In each leg of a small walking robot, two hangers carry the beam that the ankle hangs from. With a 4.8 mm cross-pin as datum, a parallel 4.8 mm cross axle with 1.84 mm arms lies 8 mm above it, and the beam lies below, its middle at 8 mm, with a vertical 4.9 mm hole whose 6 mm recesses leave shoulders 3.1 mm above and below that middle. The cross-pin has a 5.8 mm collar, which begins 3.2 mm to one side of the hanger's middle, and a 5.2 mm ridge, which begins 3.1 mm to the other. The hanger stands between two posts 8.2 mm apart, is pushed up with 11 N in one leg and pulled down with about 3 N in the other at each step, and has to hold 30 N when someone grabs a foot, yet come out of the beam by hand without tools; we need 400,000 a year.

The hanger must hold a beam from above and still let go by hand, so it ends in its own snap pin. Acetal suits lips that spring again and again, and injection moulding makes eye and pin in one piece.

The body is 7.8 mm thick, with 0.2 mm to each post. It has a round hole for the cross-pin and, 8 mm above, a cross hole that grips the axle by 0.02 mm. Held at these two points, the hanger cannot swing.

The pin below is 4.8 mm thick with a 3 mm bore. A slit 1 mm wide and 6 mm long splits it, so its halves can close. The lips stand out 0.3 mm behind a 60 degree ramp. I expect them to let go at about 50 N, which has to be tested.

A 5.8 mm collar takes the upward push on the beam's shoulder. The mould parts along the pin, its halves form the slit, and one slide forms the bore.

CAD program (build123d, mm):

```python
"""Keel hanger. The cross-pin runs along z through the origin, and x points down."""

import math
from functools import cache
from build123d import *

M = 8
BEAM_W, BEAM_T = 7.4, 7.8
BORE = 4.9
RECESS_D, RECESS_H = 6, 0.8
SHOULDER = BEAM_T / 2 - RECESS_H  # from the middle of a hole to the face that a pin's lip catches on
RING_D, POCKET_W, WEB = 7.1, 5.2, 2  # the cored pockets between two holes
CROSS_D, CROSS_ARM = 4.9, 1.9  # a cross hole at its mouth; the draft closes it until its waist grips the axle's arms by 0.02
PIN_D, PIN_BORE, PIN_L = 4.8, 3, 7.9
COLLAR_D, COLLAR_H = 5.8, 0.8
LIP_H, LIP_LAND = 0.8, 0.1
LIP = (0.2, 35)
FIRM_LIP = (0.3, 60)
SLIT_W, SLIT_L = 1, 6
DRAFT = 0.6
CUT = Mode.SUBTRACT
X, Y, Z = Vector(1, 0, 0), Vector(0, 1, 0), Vector(0, 0, 1)


def outline(points, radius=0.0, inset=0.0):
    """A polygon, moved in by inset, with round corners."""
    with BuildSketch() as sketch:
        area = sum(a[0] * b[1] - a[1] * b[0] for a, b in zip(points, [*points[1:], points[0]]))
        Polygon(*(points if area > 0 else points[::-1]), align=None)
        if inset:
            offset(amount=-inset, kind=Kind.INTERSECTION)
        if radius:
            fillet(sketch.vertices(), radius)
    return sketch.sketch


def rect(x0, x1, y0, y1, radius=0.0):
    return outline([(x0, y0), (x1, y0), (x1, y1), (x0, y1)], radius)


def plate(length, width, radius=0.0):
    return rect(-length / 2, length / 2, -width / 2, width / 2, radius)


def bar(width, *runs):
    """Round-ended strips, each from one point to another."""
    with BuildSketch() as sketch:
        for start, end in runs:
            run = Vector(end) - Vector(start)
            with Locations(Vector(start) + run / 2):
                SlotCenterToCenter(run.length, width, rotation=math.degrees(math.atan2(run.Y, run.X)))
    return sketch.sketch


def cross(across, arm):
    with BuildSketch() as sketch:
        Rectangle(across, arm)
        Rectangle(arm, across)
    return sketch.sketch


def prism(sketch, start, end, mode=Mode.ADD, plane=Plane.XY, draft=DRAFT):
    """Extrudes the sketch from the height start, where it has its size, to end, narrowing by the draft."""
    base, solids = plane.offset(start), []
    for face in sketch.faces():
        solid = extrude(base * face, end - start, dir=plane.z_dir, mode=Mode.PRIVATE).solid()
        walls = [f for f in solid.faces() if abs(f.normal_at().dot(plane.z_dir)) < 0.5]
        solids.append(solid.draft(walls, base, math.copysign(draft, end - start)) if draft else solid)
    add(solids, mode=mode)


def slab(sketch, start, end, mode=Mode.ADD, plane=Plane.XY):
    prism(sketch, start, end, mode, plane, draft=0)


def both_ways(sketch, middle=0.0, half=BEAM_T / 2):
    """A body that is drafted to both sides of its parting."""
    prism(sketch, middle, middle + half)
    prism(sketch, middle, middle - half)


def turned(points, axis=Axis.Z, mode=Mode.ADD):
    """Revolves (radius, height) about Z, or (length, radius) about X."""
    revolve(Plane.XZ * outline(points), axis, mode=mode)


def lean(depth):
    return depth * math.tan(math.radians(DRAFT))


def at(origin, x=X, z=Z):
    return Plane(origin, x, z).location


def polar(radius, angle):
    return Vector(radius * math.cos(math.radians(angle)), radius * math.sin(math.radians(angle)))


@cache
def pin_hole(through=True):
    """A hole of one module along z with its recesses; if not through, drafted from +z and ending at the lip's face."""
    waist = 0 if through else -SHOULDER - 0.4
    half = [(BORE / 2, waist), (BORE / 2 + lean(SHOULDER - waist), SHOULDER), (RECESS_D / 2, SHOULDER), (RECESS_D / 2 + 0.02, M / 2), (0, M / 2)]
    with BuildPart() as hole:
        turned(half + ([(r, -z) for r, z in half[:0:-1]] if through else [(0, waist)]))
    return hole.part


@cache
def cross_hole(half=M / 2):
    with BuildPart() as hole:
        for side in (1, -1):
            prism(cross(CROSS_D + 2 * lean(half - M / 2), CROSS_ARM + 2 * lean(half - M / 2)), side * half, 0)
    return hole.part


def waisted(span):
    with BuildSketch() as sketch:
        Rectangle(span - 2, POCKET_W)
        with Locations((span / 2, 0), (-span / 2, 0)):
            Circle(RING_D / 2, mode=CUT)
    return sketch.sketch


@cache
def pocket():
    """The cored pocket on the +z side between two neighbouring holes along x."""
    with BuildPart() as core:
        prism(waisted(M), M / 2, WEB / 2)
    return core.part


def cut(tool, places):
    add([place * tool for place in places], mode=CUT)


def pockets(rows, plane=Plane.XY, sides=(1, -1)):
    cut(pocket(), [plane.location * at((Vector(a) + Vector(b)) / 2, Vector(b) - Vector(a), Z * side)
                   for row in rows for a, b in zip(row, row[1:]) for side in sides])


def beam_holes(rows, crosses=(), plane=Plane.XY):
    """Rows of holes with the pockets between them; those in crosses take an axle."""
    cut(pin_hole(), [plane.location * Pos(p) for p in dict.fromkeys(p for row in rows for p in row) if p not in crosses])
    if crosses:
        for row in rows:
            for point, neighbour in zip(row, [*row[1:], row[-2]]):
                if point in crosses:
                    cut(cross_hole(), [plane.location * at(point, Vector(neighbour) - Vector(point))])
    pockets(rows, plane)


def row(count, start=(0, 0), angle=0):
    return [tuple(round(v, 6) for v in (Vector(start) + polar(k * M, angle)))[:2] for k in range(count)]


def ramp(foot, lip):
    """Half the section of a lip's rear ramp and its crest."""
    (rise, angle), r = lip, PIN_D / 2
    crest = foot + rise / math.tan(math.radians(angle))
    return [(foot, r), (crest, r + rise), (crest + LIP_LAND, r + rise)]


def pin_end(start, length=PIN_L, lip=LIP):
    """Half the section of a pin from start to its lip, which has a lead-in, and a ramp that lets go."""
    end, r = start + length, PIN_D / 2
    return [(start + COLLAR_H, COLLAR_D / 2), (start + COLLAR_H, r), *ramp(end - LIP_H, lip), (end, r - 0.05), (end, PIN_BORE / 2)]


def crescents(start, end, way, lip):
    """Trims a lip or ridge to two crescents, which fit the bore when the pin's halves spring in this way by its rise."""
    reach = lip[0] + 0.02
    slab(plate(M, M) - bar(PIN_D, ((-reach, 0), (reach, 0))), start, end, CUT, Plane((0, 0, 0), way, X))


def slit(end, way=Y, lip=LIP):
    """Slits a pin's end, so that its lips can spring in this way."""
    inward = -math.copysign(1, end)
    slab(bar(SLIT_W, ((end + inward * (SLIT_L - SLIT_W / 2), 0), (end, 0))), -M / 2, M / 2, CUT, Plane((0, 0, 0), X, X.cross(way)))
    crescents(end + inward * (LIP_H + 0.3), end - inward, way, lip)


def solid_pin(root, start, lip=LIP, way=Y):
    """A pin along +x that grows out of another body at root; its module begins at start."""
    turned([(root, 0), (root, COLLAR_D / 2), *pin_end(start, lip=lip), (start + COLLAR_H, PIN_BORE / 2 - lean(PIN_L)), (start + COLLAR_H, 0)], Axis.X)
    slit(start + PIN_L, way, lip)


with BuildPart() as hanger:
    both_ways(bar(BEAM_W, ((-M, 0), (0, 0))))
    solid_pin(0, M / 2, FIRM_LIP)
    beam_holes([row(2, (-M, 0))], [(-M, 0)])

result = hanger.part
```
